Back panel for the electrical units in a bought floor-standing enclosure, 797 mm wide inside. In mm: x from the middle, z from the floor.

- Hangs on four M8 threaded bosses at x ±330, z 230 and 1900, which stray by up to 2 over their diagonal. Bolts have 18 mm flanges.
- Units weigh 26 kg. Each takes two M5 screws at its own height, 8 beyond its sides. Width at (x;z):
- 620 at (0;340,460,790,1090,1480,1720,1970)
- 76 at (-270;1850), 54 at (-150,-60,30,120;1850), 60 at (250;1850)
- 330 at (-140;1600), 45 at (100,190,280;1600)
- 140 at (-230;1285), 72 at (-70,45,160,275;1285) and (-185,-70,45,160,275;940)
- 120 at (-230;625), 340 at (100;625)
- Screws go in from the front only.
- Units run at 400 V, so the panel must be earthed. The earth bar is in the 620 wide unit at z 340.
- 30 a year.

Screws from the front need threads in the panel itself. Thin sheet would need a nut or insert at each of 58 places, so the panel is 5 mm S235, which gives an M5 thread one diameter. It is laser cut, then drilled and tapped, and painted white.

It measures 700 x 1800, from z 200 to 2000. That takes in the highest wiring row at 1970 and the lowest bosses at 230, and leaves about 48 mm to each side wall for getting it in.

The panel weighs about 50 kg, so with its units each boss bears 76 x 9.81 / 4 = 186 N, which is little. Fit matters more. The four hanging holes are 11 mm for M8, so each bolt can sit 1.5 mm off centre in any direction and the straying bosses still line up. The 18 mm flanges cover such holes without washers. Corners are rounded to 6.

The bolts can't be trusted to earth the panel. They stand clear in their holes and their flanges sit on paint, so a fault in a unit could leave it live. It therefore has an M6 tapped hole at (330;280), with the paint kept off the front for 20 mm across, and a wire of its own from there to the earth bar.

The model, in FreeCAD:

```python
"""Mounting plate, drawn lying flat with its front up: y here is the height above the floor, the brief's z."""

import FreeCAD as App
import Part
from FreeCAD import Vector


def grid(xs, ys):
    return [(x, y) for x in xs for y in ys]


def pair(apart):
    return (-apart / 2, apart / 2)


def row(first, pitch, count):
    return [first + pitch * k for k in range(count)]


def around(centres, spots):
    return [(x + u, y + v) for x, y in centres for u, v in spots]


def ears(size):
    """The two fixing holes of a unit of that size."""
    return [(d, 0) for d in pair(size[0] + 2 * EAR)]


EAR = 8
PLATE = 5
STUDS = grid(pair(660), (230, 1900))
PANEL_HOLE = 11  # the enclosure's bosses stray by up to 2 over their diagonal; the bolts' flanges cover the wide holes
PANEL_EARTH = (330, 280)  # tapped M6 for the wire to the earth bar; no paint on the front for 20 across

# each unit is (size, places)
STRIP = ((620, 60, 50), [(0, 340)])
DUCT = ((620, 40, 60), grid([0], (460, 790, 1090, 1480, 1720, 1970)))
MAIN_SWITCH, BREAKER = ((76, 130, 90), [(-270, 1850)]), ((54, 85, 70), grid(row(-150, 90, 4), [1850]))
SUPPLY, PLC = ((60, 125, 125), [(250, 1850)]), ((330, 100, 75), [(-140, 1600)])
SAFETY, CONTACTOR = ((45, 100, 115), [(100, 1600)]), ((45, 80, 90), grid((190, 280), [1600]))
HOIST_INVERTER = ((140, 260, 170), [(-230, 1285)])
INVERTER = ((72, 160, 135), grid(row(-70, 115, 4), [1285]) + grid(row(-185, 115, 5), [940]))
BRAKE_RELAYS, RESISTOR = ((120, 90, 60), [(-230, 625)]), ((340, 80, 60), [(100, 625)])
PANEL_UNITS = (MAIN_SWITCH, BREAKER, SUPPLY, PLC, SAFETY, CONTACTOR, HOIST_INVERTER, INVERTER, BRAKE_RELAYS, RESISTOR)
PANEL_SCREWS = [hole for size, at in (DUCT, *PANEL_UNITS, STRIP) for hole in around(at, ears(size))]


def plate(thick, x0, x1, y0, y1, *holes, corner):
    """A flat piece on z = 0. Each of holes is (diameter, spots)."""
    piece = Part.makeBox(x1 - x0, y1 - y0, thick, Vector(x0, y0, 0))
    upright = [e for e in piece.Edges if e.BoundBox.ZLength > thick / 2]
    piece = piece.makeFillet(corner, upright)
    drills = [Part.makeCylinder(d / 2, thick + 2, Vector(x, y, -1)) for d, spots in holes for x, y in spots]
    return piece.cut(drills)


result = plate(PLATE, -350, 350, 200, 2000, (PANEL_HOLE, STUDS), (5, PANEL_SCREWS), (6, [PANEL_EARTH]), corner=6)
Part.show(result)
```
